Carry torque down a robot's forearm, from a belt pulley at the rear to a bevel pinion in the wrist. Measure from the front end of your part.

That end goes 15 mm into a rigid coupling of 10 mm bore, whose M4 set screw stands at 8 mm. The pinion's own bearing is centred 42.5 mm further forward. At the rear, a ball bearing of 10 mm bore sits from 629.5 to 637.5 mm. The pulley follows it, also 10 mm in bore, with its M4 set screw at 641 mm and its end at 656.5 mm.

Peak torque is 1.3 N m in normal work, and 6.1 N m if the wrist jams. The shaft runs at up to 940 rpm in both directions. The gears after it reduce by 19:1, and twist in the shaft shows at the tool. The wrist has to come off for repair, so the joints must open again. 2,000 a year.

All the bores are 10 mm, so bought ground shafting of 10 h6 fits bearing, coupling and pulley as it comes. The shop only saws it to 656 mm and mills two flats. Turning a shaft this slender would be slower and less straight.

Strength is no concern: 6.1 N m gives 16 x 6,100 / (π x 10³) = 31 MPa. Twist matters more. At 1.3 N m the 633 mm between the set screws winds up by about 0.6°, which the 19:1 gears reduce to 2 minutes of arc at the wrist.

Between its bearings the shaft spans 676 mm. Its first whirling speed is near 2,600 rpm, well above 940 rpm, so it needs no middle bearing.

Each set screw bears on a flat 0.5 mm deep and 10 mm long. Burrs raised by the screw stay below the round surface, so coupling and pulley still slide off.

The part in build123d (millimetres):

```python
"""Drive shaft."""

import math
from build123d import *

def polar(radius, angle, centre=(0, 0)):
    return centre[0] + radius * math.cos(math.radians(angle)), centre[1] + radius * math.sin(math.radians(angle))


def disc(diameter, x=0, y=0):
    return [(x, y, diameter / 2)]


TOP = Plane.XY
DRAFT = 1.5
DRIVE_SHAFT = (10, 656)
SHAFT_FLAT = 0.5
DRIVE_SHAFT_FLATS = [(3, 13), (637.5, 647.5)]


def tangent_normals(outline):
    """The way that the tangent from each circle to the next faces, in degrees."""
    return [math.degrees(math.atan2(b[1] - a[1], b[0] - a[0]) - math.acos((a[2] - b[2]) / math.dist(a[:2], b[:2]))) for a, b in zip(outline, outline[1:] + outline[:1])]


def hull(outline):
    """The face inside an outline of circles."""
    if len(outline) == 1:
        x, y, r = outline[0]
        return Face(Wire(Edge.make_circle(r, Plane((x, y, 0)))))
    normals, edges = tangent_normals(outline), []
    for a, b, before, after in zip(outline, outline[1:] + outline[:1], normals[-1:] + normals, normals):
        edges.append(Edge.make_three_point_arc(*(polar(a[2], angle, a) for angle in (before, before + (after - before) % 360 / 2, after))))
        edges.append(Edge.make_line(polar(a[2], after, a), polar(b[2], after, b)))
    return Face(Wire(edges))


def lump(outline, plane, start, end, draft=DRAFT, edge=0, heel=0):
    """An outline extruded from start to end along the plane's normal, narrowing by its draft; edge rounds the end, heel the start."""
    with BuildPart(mode=Mode.PRIVATE) as block:
        extrude(hull(outline), amount=abs(end - start), taper=draft)
        for radius, which in ((edge, -1), (heel, 0)):
            if radius:
                fillet(block.faces().sort_by(Axis.Z)[which].edges(), radius)
    solid = block.part.solid()
    return plane.offset(start) * (solid if end > start else solid.mirror(Plane.XY))


def pad(outline, plane, start, end, draft=DRAFT, edge=0, heel=0):
    add(lump(outline, plane, start, end, draft, edge, heel))


def cut_box(xs, ys, zs):
    with Locations(tuple(sum(span) / 2 for span in (xs, ys, zs))):
        Box(*(abs(b - a) for a, b in (xs, ys, zs)), mode=Mode.SUBTRACT)


diameter, length = DRIVE_SHAFT
with BuildPart() as shaft:
    pad(disc(diameter), TOP, 0, length, 0)
    for span in DRIVE_SHAFT_FLATS:
        cut_box((diameter / 2 - SHAFT_FLAT, diameter), (-diameter, diameter), span)

result = shaft.part
```
